This lid closes the greased gearbox of a robot cleaner's right side brush and carries its motor on top. With x to the right, y forward and heights from the joint with the case, whose 1.8 mm wall (drafted inside, so that the mouth is 0.09 mm wider all round) follows a belt round circles of 19.3, 19.3 and 17 mm radius, the output shaft (4.5 mm journal, ending at +1.15) is at (0, 0), a 2 mm gear pin (ending at +1.4) at (-13.8, 13.8) and the motor at (-13.8, -5.7); their gear lies at -4 to -1, and the motor has a 6.45 mm pilot, M2.5 holes 17 mm apart along x, and a shaft 6.4 mm long with a 3.8 mm pinion flush at its end. Case screws of 2.9 mm stand at (16.9, -14.1), (-34.5, 21.3) and (-33.1, -10.9), and a sensor board rests at +11.4 over (12.5, -1.1) and (-18.1, 26.3); the output teeth push with 9 N in a jam, and 100,000 lids are needed a year.

The lid's thickness sets the pinion's height. The shaft reaches 6.4 mm below the motor's face and the gear's lower side is at -4, so the plate may be at most 2.4 mm thick. I use all of that.

I mould it in nylon, which also serves as the shaft's upper bearing: a blind seat of 4.65 mm diameter, 1.3 mm deep. At 9 N the load there is small. The pin's hole is also blind, starts in a 0.8 mm boss and has a chamfer that finds the pin on assembly. Blind holes keep the grease in.

A rib 0.7 mm high runs just inside the case's wall and lines the two up. The motor's pilot fits a 6.55 mm hole, which keeps the gear distance true. Two posts, 9 mm high with holes for 2.2 mm screws, carry the sensor board.

The part in CadQuery (millimetres):

```python
"""Right brush lid, drawn in its place in the robot: the output shaft stands at (97, 93), and the joint with the case is at z = 33.6."""

import math
import cadquery as cq

DRAFT = 0.6
BIG_CLEAR = 3.2
SMALL_PILOT = 1.75
SMALL_BOSS = 4.6
SIDES = (1, -1)  # right, left
SHIFT = 0.3
MOTOR_PINION = (0.5, 12, SHIFT)
BRUSH_WHEEL, BRUSH_PINION = (0.5, 66, -SHIFT), (0.5, 12, SHIFT)
PIN_D = 2
PIN_FLOOR = 1
BRUSH_MOTOR = {"boss": 6.45, "pitch": 17}  # size 500


def step(point, distance, angle):
    return point[0] + distance * math.cos(math.radians(angle)), point[1] + distance * math.sin(math.radians(angle))


def centres(a, b):
    return a[0] * (a[1] + b[1]) / 2


BRUSH_AT = (97, 93)
BRUSH_WAYS = (135, 270)
BRUSH_GEAR_AT = step(BRUSH_AT, centres(BRUSH_WHEEL, BRUSH_PINION), BRUSH_WAYS[0])
BRUSH_MOTOR_AT = step(BRUSH_GEAR_AT, centres(BRUSH_WHEEL, MOTOR_PINION), BRUSH_WAYS[1])
BRUSH_LOBES = [(*BRUSH_AT, 19.3), (*BRUSH_GEAR_AT, 19.3), (*BRUSH_MOTOR_AT, 17)]
BRUSH_SCREWS = [step(BRUSH_AT, 22, -40), step(BRUSH_GEAR_AT, 22, 160), step(BRUSH_MOTOR_AT, 20, 195)]
BRUSH_LID_Z = (33.6, 36)
SENSOR_Z = 45
SENSOR_SCREWS = [step((0, 0), 143, angle) for angle in (40, 56.5)]


def discs(points, d, z):
    return cq.Workplane("XY", origin=(0, 0, z)).pushPoints(points).circle(d / 2)


def wrap(lobes, z, more=0.0):
    """The belt line round circles (x, y, r), which are listed anticlockwise."""
    pairs = list(zip(lobes, lobes[1:] + lobes[:1]))
    ways = [math.degrees(math.atan2(b[1] - a[1], b[0] - a[0]) - math.acos((a[2] - b[2]) / math.dist(a[:2], b[:2]))) for a, b in pairs]
    outline = cq.Workplane("XY", origin=(0, 0, z)).moveTo(*step(lobes[0], lobes[0][2] + more, ways[-1]))
    for k, (a, b) in enumerate(pairs):
        middle = ways[k - 1] + (ways[k] - ways[k - 1]) % 360 / 2
        outline = outline.threePointArc(step(a, a[2] + more, middle), step(a, a[2] + more, ways[k]))
        outline = outline.lineTo(*step(b, b[2] + more, ways[k]))
    return outline.close()


def beside(point, pitch, angle=0):
    return [step(point, s * pitch / 2, angle) for s in SIDES]


BRUSH_MOTOR_SCREWS = beside(BRUSH_MOTOR_AT, BRUSH_MOTOR["pitch"], BRUSH_WAYS[1] + 90)

z0, z1 = BRUSH_LID_Z
thick = z1 - z0
spigot = wrap(BRUSH_LOBES, z0, -1.8).extrude(-0.7).cut(wrap(BRUSH_LOBES, z0, -2.9).extrude(-0.7))
pin_hole = discs([BRUSH_GEAR_AT], PIN_D + 0.05, z0 - 1).extrude(thick + 1 - PIN_FLOOR + 0.1)
# A chamfer of 45 degrees on the mouth of the pin hole
lead_in = cq.Solid.makeCone(PIN_D / 2 + 0.425, PIN_D / 2 + 0.025, 0.4, cq.Vector(*BRUSH_GEAR_AT, z0 - 0.8), cq.Vector(0, 0, 1))

result = (
    wrap(BRUSH_LOBES, z0, -0.1).extrude(thick)
    .union(discs(BRUSH_SCREWS, 6.8, z0).extrude(thick))
    .union(spigot)
    .union(discs([BRUSH_GEAR_AT], 5, z0).extrude(-0.8))
    .cut(discs([BRUSH_AT], 4.65, z0).extrude(1.3))
    .cut(pin_hole)
    .cut(cq.Workplane(obj=lead_in))
    .union(discs(SENSOR_SCREWS, SMALL_BOSS, z1).extrude(SENSOR_Z - z1, taper=DRAFT))
    .cut(discs(SENSOR_SCREWS, SMALL_PILOT + 0.05, SENSOR_Z).extrude(z1 + 0.5 - SENSOR_Z, taper=DRAFT))
    .cut(discs([BRUSH_MOTOR_AT], BRUSH_MOTOR["boss"] + 0.1, z0).extrude(thick))
    .cut(discs(BRUSH_MOTOR_SCREWS, 2.8, z0).extrude(thick))
    .cut(discs(BRUSH_SCREWS, BIG_CLEAR, z0).extrude(thick))
)
```
